Two of these blocks align a 62 kg rotary table with the slot of a machine table when it is set down. Clamps hold it afterwards, so the blocks take only the knocks and side pushes of setting up. With two to a table, 800 are needed a year.

Measured from the housing's base:
- The housing has a keyway 14 mm wide and 5 mm deep, with an M5 thread, 10 mm deep, in its floor for each block.
- The machine's T-slot is 14 mm wide, to DIN 650. The block should reach about 5 mm into it.
- Nothing may stand out below the block.
- Chips and coolant collect in the slot.

The width does the work. It is ground to 13.99 mm, within 14 h7, so one size fits both the keyway above and the table's slot below. I mill the block from C45 bar and harden it before grinding, as it is pushed along a steel or iron slot at every set-up.

The height is 10 mm, half in the keyway and half in the slot. The length is 20 mm. The four upright edges have 1 mm chamfers, but these help only where the block is slid in from the slot's end. The table is set down from above, and there a block with square edges would have to find a 14 mm slot with only 0.01 mm of play. So the lower, counterbored face has a 1 mm chamfer all round, and its long sides lead the block in. That leaves 1.2 mm of steel beside the counterbore at that face, and 4 mm of the block's full width in the slot.

One M5 screw holds it. The head sits in a counterbore 9.5 mm across and 5.5 mm deep, 0.5 mm below the surface, with 2.2 mm of steel on each side. An M5 × 12 screw then has 7.5 mm of thread in the housing.

The model, in build123d:

```python
"""Guide block, drawn upside down: z = 0 lies on the keyway's floor, and z = 10 is the lower face, 5 mm below the housing's base."""

from build123d import *

CLEAR = {4: 4.5, 5: 5.5, 6: 6.6, 8: 9, 10: 11}  # ISO 273 clearance holes
COUNTERBORE = {5: 9.5, 8: 14, 10: 17.5}
BASE = 5  # the guide blocks stand out of the base
KEYWAY_W, KEYWAY_DEEP = 14, 5  # for 14 h7 guide blocks
BLOCK_L, BLOCK_H, BLOCK_SINK, BLOCK_CORNER = 20, BASE + KEYWAY_DEEP, 5.5, 1  # guide blocks
BLOCK_W = KEYWAY_W - 0.01  # 14 h7, for a DIN 650 table slot
BLOCK_SCREW = 5  # M5 x 12
ABOVE = (Align.CENTER, Align.CENTER, Align.MIN)

with BuildPart() as block:
    Box(BLOCK_L, BLOCK_W, BLOCK_H, align=ABOVE)
    chamfer(block.edges().filter_by(Axis.Z), BLOCK_CORNER)
    chamfer(block.edges().group_by(Axis.Z)[-1], BLOCK_CORNER)  # leads it into the table's slot from above
    with Locations((0, 0, BLOCK_H)):
        CounterBoreHole(CLEAR[BLOCK_SCREW] / 2, COUNTERBORE[BLOCK_SCREW] / 2, BLOCK_SINK)

result = block.part
```
